- Spacer that holds a drone's thin upper shell at the right height over the frame.
- Below: a flat plate, from which an M4 stud stands 7 mm proud.
- Above: the shell's underside, 37 mm over the plate. The shell is 1.5 mm plastic with a 5 mm hole; an M4 screw under a 9 mm washer reaches 7.7 mm below the underside.
- Load: the shell's weight and the pull of the screw.
- Damp, salty air.
- 120 a year.

The two faces fix the length at 37.0 mm, so the shell is neither bent down nor left loose. What remains is the diameter and the threads.

Round 6061 bar of 8 mm leaves 2 mm of metal round an M4 thread. It also gives the plastic a 1.5 mm wide seat round its 5 mm hole, so the washer clamps the shell against metal.

Both ends are alike: 10 mm of thread in a 13 mm drilling. That takes the 7 mm stud and the 7.7 mm of screw with length to spare, and the post can go in either way up. The drillings leave 11 mm solid between them. The post is faced, drilled and tapped, then anodised.

The model, in CadQuery:

```python
"""Deck post."""

import cadquery as cq

SHEET = 1.5
BLOCK_Z = 431
BLOCK_H = 57
UPPER_Z = BLOCK_Z + BLOCK_H
BAY_Z = UPPER_Z + SHEET
PILLAR_D = 8
DECK_Z = 528
SKIN = 1.5
PITCH = {2.5: 0.45, 3: 0.5, 4: 0.7, 5: 0.8}
PILLAR_TAP = (10, 13)


def tapped(body, d, depths, face):
    """Blind tapped hole in the middle of a face."""
    return (
        body.faces(face)
        .workplane()
        .cboreHole(d - PITCH[d], d, depths[0], depth=depths[1])
    )


POST_L = DECK_Z - SKIN - BAY_Z


def make_deck_post():
    post = cq.Workplane("XY").circle(PILLAR_D / 2).extrude(POST_L)
    post = tapped(post, 4, PILLAR_TAP, "<Z")
    post = tapped(post, 4, PILLAR_TAP, ">Z")
    return post


result = make_deck_post()
```
